Film up to 1,300 mm wide runs at up to 500 m/min over a free roller, where six razors, 0.4 mm thick, cut it into strips; design the roller's shell, 60 a year. The razor points stand 42 mm from the roller's axis and are set in steps of 5 mm, from mid-web out to 650 mm on either side. The shell turns on two bearing plugs, 66.96 mm across and 30 mm long, whose outer ends lie 665 mm from mid-web, and it carries up to 2.4 kN of film pull (two winding drives of 56 Nm on cores of 46 mm radius) in dry indoor air.

The razors must pass through the film without touching the roller. An 88 mm shell puts their points 2 mm below the film. Grooves 1.5 mm wide and 3 mm deep then leave 0.55 mm on each side of a razor and 1 mm under its point. There are 261 of them at 5 mm pitch, one for every setting.

I turn the shell from S355. Over 1.31 m between bearings, 2.4 kN bends it by 0.25 mm, reckoned at the groove floors. Aluminium would bend three times as far, and the razors' depth of 2 mm would vary with it across the film. The stress is 2.4 kN × 1.31 m / 8 / 32,800 mm³ = 12 MPa.

Each end is bored to 67 mm for its plug, and the grooves are then cut with the shell held by these bores, so that they run true. Hard chrome protects the edges from a razor set off centre. At 500 / (π × 0.088) = 1,810 rpm the shell needs balancing.

CAD program (CadQuery, mm):

```python
"""Grooved tube."""

import cadquery as cq


def row_of(pitch, count):
    return [(k - (count - 1) / 2) * pitch for k in range(count)]


face = 1330
roller_bore = 67
raw_bore = 65
plug_length = 30
large_roller_d = 88
groove_pitch, groove_w, groove_depth = 5, 1.5, 3
web_w = 1300
grooves = row_of(groove_pitch, web_w // groove_pitch + 1)
edge = 0.5  # chamfer at both ends of the outside

r = large_roller_d / 2
end = face / 2
seat = end - plug_length

# The half section: up the grooved outside, back down the bore
outside = [(r - edge, -end), (r, -end + edge)]
for z in grooves:
    outside += [
        (r, z - groove_w / 2),
        (r - groove_depth, z - groove_w / 2),
        (r - groove_depth, z + groove_w / 2),
        (r, z + groove_w / 2),
    ]
outside += [(r, end - edge), (r - edge, end)]

bore = [
    (roller_bore / 2, end),
    (roller_bore / 2, seat),
    (raw_bore / 2, seat),
    (raw_bore / 2, -seat),
    (roller_bore / 2, -seat),
    (roller_bore / 2, -end),
]

result = (
    cq.Workplane("XZ")
    .polyline(outside + bore)
    .close()
    .revolve(360, (0, 0, 0), (0, 1, 0))
)
```
